The camera of our underwater vehicle tilts 45° up and down behind a dome. This part links the camera's plate to the servo. 500 a year, dry inside the hull.

Everything is measured from the tilt axis, which runs athwartships and crosses the hull's axis. The camera plate is upright, 54 wide and 44 high, centred on the axis; its rear face is 24 ahead. It has M2 threads 15 to each side, 16 below the axis. Behind it sits the camera's case, 32 round and 9 deep, centred 7.5 above the axis.

To starboard the servo's horn offers a flat face 24.5 out, with M2 threads 6 above and below the axis. To port there is a shoulder screw, 3.95 in diameter; its shoulder runs from 24 to 27 out.

The hull's opening here is 90 in diameter and must stay clear at every angle. The servo can give 0.18 N m when it stalls.

A U of 2 mm aluminium sheet reaches both pivots from one piece: laser-cut, then two bends. 5052 bends without cracking, and the moving parts stay light for the servo.

The web lies flat against the plate's back and is only 12 mm high, along the plate's lower edge. Its top is 10 mm below the axis, so it passes 1.5 mm under the camera's case. Two 2.4 mm holes take the plate's screws.

The cheeks are 53 mm apart outside and 49 mm inside, so one lands on the horn's face. It has two 2.4 mm holes, and a stall loads them with 0.18 / 0.012 = 15 N each. The other cheek turns on the shoulder screw in a 4 mm hole, with 0.5 mm free on each side.

Above the web the cheeks start 7 mm behind the plate, clear of the bends. The web's lower corners swing widest, to about 41 mm from the hull's axis, and the opening allows 45 mm.

The model, in CadQuery:

```python
"""Camera cradle."""

import cadquery as cq

SIDES = (-1, 1)  # port, starboard; the bow is at -x
CLEAR = {2: 2.4, 2.5: 2.9, 3: 3.4, 4: 4.5, 5: 5.5}  # clearance holes by screw size
THIN = 2
PLATE_BACK = -24
PLATE_W = 54
PLATE_H = 44
CRADLE_HALF, CRADLE_WEB = 26.5, 12  # a U behind the plate, whose web passes under the camera
CHEEK = [(-17, CRADLE_WEB - PLATE_H / 2, 1), (-17, 10, 3), (8, 10, 8), (8, -8, 8), (-6, -PLATE_H / 2, 8)]
PLATE_BOLTS = [(side * 15, (CRADLE_WEB - PLATE_H) / 2) for side in SIDES]
HORN_BOLTS = 12
PIVOT_HOLE = 4


def block(back, tips, half, height, radius):
    """A block standing along Z, with the two upright edges of its back rounded."""
    return (
        cq.Workplane("XY", origin=(back, 0, 0))
        .box(tips - back, 2 * half, height, centered=(False, True, True))
        .edges("|Z and <X")
        .fillet(radius)
    )


def channel(back, tips, half, height):
    """A strip bent to a U, standing along Z: the outside of its back at x = back, its arms within y = +-half."""
    return block(back, tips, half, height, 2 * THIN).cut(
        block(back + THIN, tips, half - THIN, height, THIN)
    )


# The outline of the cradle seen from the side
outline = [(PLATE_BACK, -PLATE_H / 2), (PLATE_BACK, CRADLE_WEB - PLATE_H / 2)]
outline += [(x, z) for x, z, radius in CHEEK]
side_view = cq.Workplane("XZ").polyline(outline).close().extrude(PLATE_W, both=True)
for x, z, radius in CHEEK:
    side_view = (
        side_view.edges("|Y")
        .edges(cq.selectors.NearestToPointSelector((x, 0, z)))
        .fillet(radius)
    )

# Screw holes in the web, the pivot hole in one arm and the horn's holes in the other
plate_holes = (
    cq.Workplane("YZ", origin=(PLATE_BACK, 0, 0))
    .pushPoints(PLATE_BOLTS)
    .circle(CLEAR[2] / 2)
    .extrude(THIN)
)
pivot_hole = (
    cq.Workplane("XZ", origin=(0, -CRADLE_HALF, 0))
    .circle(PIVOT_HOLE / 2)
    .extrude(-THIN)
)
horn_holes = (
    cq.Workplane("XZ", origin=(0, CRADLE_HALF, 0))
    .pushPoints([(0, way * HORN_BOLTS / 2) for way in (-1, 1)])
    .circle(CLEAR[2] / 2)
    .extrude(THIN)
)

result = (
    channel(PLATE_BACK, PLATE_W / 2, CRADLE_HALF, 2 * PLATE_H)
    .intersect(side_view)
    .cut(plate_holes)
    .cut(pivot_hole)
    .cut(horn_holes)
)
```
